Two gimbal heads on a drone, a camera and a searchlight, each have a round hatch in the side through which a screwdriver reaches the motor. The same part closes both. On the camera it also carries the head's second pitch bearing.

- Datum: the head's outer face, z outward, on the hatch's axis.
- Hatch: 28 mm through a thin wall, with a flat land 33 mm across.
- Bearing: 14 mm outside, 8 mm bore, 4 mm wide, its outer face at z 0.5. A fixed pin enters it from outside and reaches z −3.1.
- The arm that holds the pin has a flat face at z 2.5, and the head turns past it through 150°.
- Inside the camera, nothing may come deeper than z −8.
- Load on the bearing: 12 N in a hard landing.
- Rain must not enter through the hatch, even past the bearing. 30,000 a year.

Rain decides the basic form: the bearing sits in a blind cup, so water that passes it goes no further. The cup's floor lies between z −4.3 and −5.7, beyond the pin's end. A step at z −3.5 supports the outer ring only.

The seat is 14.08 mm across, which leaves a thin film for adhesive. The load is small, 12 N on 14 x 4 mm or 0.2 MPa, so glass-filled nylon serves and needs no machining.

A 27.9 mm spigot centres the cap in the hatch, and a 32 mm flange covers the edge and gives the bond its area. The flange is 1.2 mm high, so it passes the arm's face with 1.3 mm to spare. A ring-shaped hollow between spigot and cup keeps most walls near 1.5 mm, and the mould simply opens and shuts.

The model, in OpenSCAD:

```openscad
// Side cap. Closes a head's hatch; on the camera it holds the idle bearing.

$fn = 96;

// Revolves a profile of (radius, height) about z.
module turned(profile) {
    rotate_extrude() polygon(profile);
}

module cap() {
    turned([
        [7.04, 0.5], [7.3, 1.2], [15.5, 1.2], [16, 0],
        [13.95, 0], [13.95, -1.5], [12.4, -1.5], [12.3, -0.3],
        [8.7, -0.3], [8.5, -5.7], [0, -5.7], [0, -4.3],
        [6.3, -4.3], [6.3, -3.5], [7.04, -3.5]
    ]);
}

cap();
```
